An encoder with its own bearings sits behind a servo motor. Your part turns it with the motor's shaft, without backlash, although the two axes may lie a few hundredths of a millimetre apart.

Both shaft ends have a slot across them, 3.5 mm wide and 3.4 deep, and the two slots are set at right angles. The motor's end is 14 mm in diameter, the encoder's 8 mm. The ends face each other 3.4 mm apart, but that distance varies by 0.25 mm from motor to motor. The room round them is 26 mm across.

The torque is about 8 N mm at full acceleration, the speed up to 4,000 rpm, and the air there may reach about 100 °C. The encoder goes on blind, with this part already standing in the motor's slot. One per motor, 10,000 a year.

Two crossed slots call for an Oldham cross: a disc with a tongue on each face. It slides sideways to absorb the offset, and the encoder's bearings feel only friction.

The disc is 12 mm across and 2.2 thick, so it floats 0.6 mm each way in the 3.4 mm gap, more than the 0.25 mm variation. The tongues are 3.2 mm high. With the disc against a shaft end they still clear the slot's floor by 0.2 mm.

A plain tongue would need clearance, which is backlash. So each is slit lengthwise: one half is a stiff flank, the other a leaf 1 mm thick. Together they measure 3.54 mm, and the slot closes the leaf by 0.04 mm.

PPSU keeps its stiffness at 100 °C. The cross is injection moulded with its slits, but 0.04 mm is finer than moulding holds, so the flanks and leaves are milled to size. The tips taper by 0.5 mm to find the slot blind.

The part in CadQuery (millimetres):

```python
"""Coupler. Each leaf holds its tongue's stiff flank against the slot with about 7 N: the cross slides under 3 N,
and has no backlash up to 25 N mm, three times what the encoder takes at the motor's full acceleration."""

import cadquery as cq

SLOT_W = 3.5
COUPLER_D = 12
COUPLER_T = 2.2
TONGUE_L, TONGUE_H, TONGUE_LEAD = 10.5, 3.2, 0.5
LEAF_T, LEAF_SLIT, LEAF_RELIEF, LEAF_FREE, LEAF_PRELOAD = 1, 1.1, 0.1, 2.2, 0.04
flank = SLOT_W / 2
land = SLOT_W / 2 + LEAF_PRELOAD
waist = SLOT_W / 2 - LEAF_RELIEF

root, tip, back = COUPLER_T / 2, COUPLER_T / 2 + TONGUE_H, SLOT_W / 2 - LEAF_RELIEF - LEAF_T
stiff = [(-flank, root), (back - LEAF_SLIT, root), (back - LEAF_SLIT, tip), (TONGUE_LEAD - SLOT_W / 2, tip), (-flank, tip - TONGUE_LEAD - flank + SLOT_W / 2)]
leaf = [(back, root), (waist, root), (waist, root + LEAF_FREE), (land, root + LEAF_FREE), (land, tip - TONGUE_LEAD - land + SLOT_W / 2), (SLOT_W / 2 - TONGUE_LEAD, tip), (back, tip)]

cross = cq.Workplane("XY").cylinder(COUPLER_T, COUPLER_D / 2)
for plane in (cq.Plane.named("XZ"), cq.Plane(origin=(0, 0, 0), xDir=(0, 1, 0), normal=(-1, 0, 0))):
    tongue = (
        cq.Workplane(plane)
        .workplane(offset=-TONGUE_L / 2)
        .polyline(stiff).close()
        .polyline(leaf).close()
        .extrude(TONGUE_L)
    )
    cross = cross.union(tongue)

result = cross
```
